Please design the closed end of a track tensioner's guide. An M20 x 2.5 screw passes through it along the guide's axis and pushes a spring pack that holds the track tight. The thrust is 4.5 kN at rest and 6.6 kN when a stone drives the spring to its stop.

The guide is a welded steel channel, open downward: 66 mm wide outside, 3 mm walls, 6 mm outer corner radii. Its top is 33 mm above the screw's axis. A flat steel frame closes it 30 mm below the axis, and runs on about half a metre behind it. The guide is 227 mm long and open at the front. Your part joins the channel's rear end and this frame.

A lock nut, 30 mm across flats, tightens against the outside. The screw must stay in line with the guide after welding, and mechanics will turn it in the field for years, often dirty. 240 a year.

This part is a nut that also closes the guide. I cut it by laser from 20 mm S235 plate, which welds readily to channel and frame.

The thickness comes from the thread. It gives 20 mm of engagement, one full screw diameter. The lock nut pulls on these threads in the same direction as the spring, and harder: tightened to 100 N m on greased threads, with about 33 kN. Counting half the cylinder at the root as metal, this and the spring's 6.6 kN shear about 540 mm², or 74 MPa. S235 yields in shear at about 130 MPa, so the thread holds with room for wear, but the lock nut should be set to 100 N m and not simply as tight as it goes.

The outline follows the channel: 66 mm wide, from 30 mm below the axis to 33 mm above, with 6 mm radii on the top corners. Its edges come flush with the guide outside, and its flat bottom sits on the frame, so it can be welded all round. The plain rear face is the lock nut's seat.

The hole is drilled and tapped M20 after welding, from the front through the guide, with a long drill and an extended tap. A drill that long would wander, so a block that fits the guide's bore holds a bush for each, close to the plate. From behind, the frame lies too close to the axis for a spindle or a tap wrench. A thread cut earlier could be pulled out of line by the weld, and spatter could spoil it.

The model, in OpenSCAD:

```openscad
// Guide end.

$fn = 96;

WHEEL_Z = 236;
FRAME_TOP = 206;
GUIDE_BORE = 2 * (WHEEL_Z - FRAME_TOP);
GUIDE_WALL = 3;
GUIDE_R = 6;
GUIDE = GUIDE_BORE + 2 * GUIDE_WALL;
GUIDE_END_T = 20;
TENSION_THREAD = 20;

module outline() {
    difference() {
        hull() {
            translate([-GUIDE / 2, -GUIDE_BORE / 2])
                square([GUIDE, GUIDE - GUIDE_WALL - GUIDE_R]);
            for (x = [-1, 1])
                translate([x * (GUIDE / 2 - GUIDE_R), GUIDE / 2 - GUIDE_R])
                    circle(r = GUIDE_R);
        }
        circle(d = TENSION_THREAD);  // M20
    }
}

linear_extrude(height = GUIDE_END_T)
    outline();
```
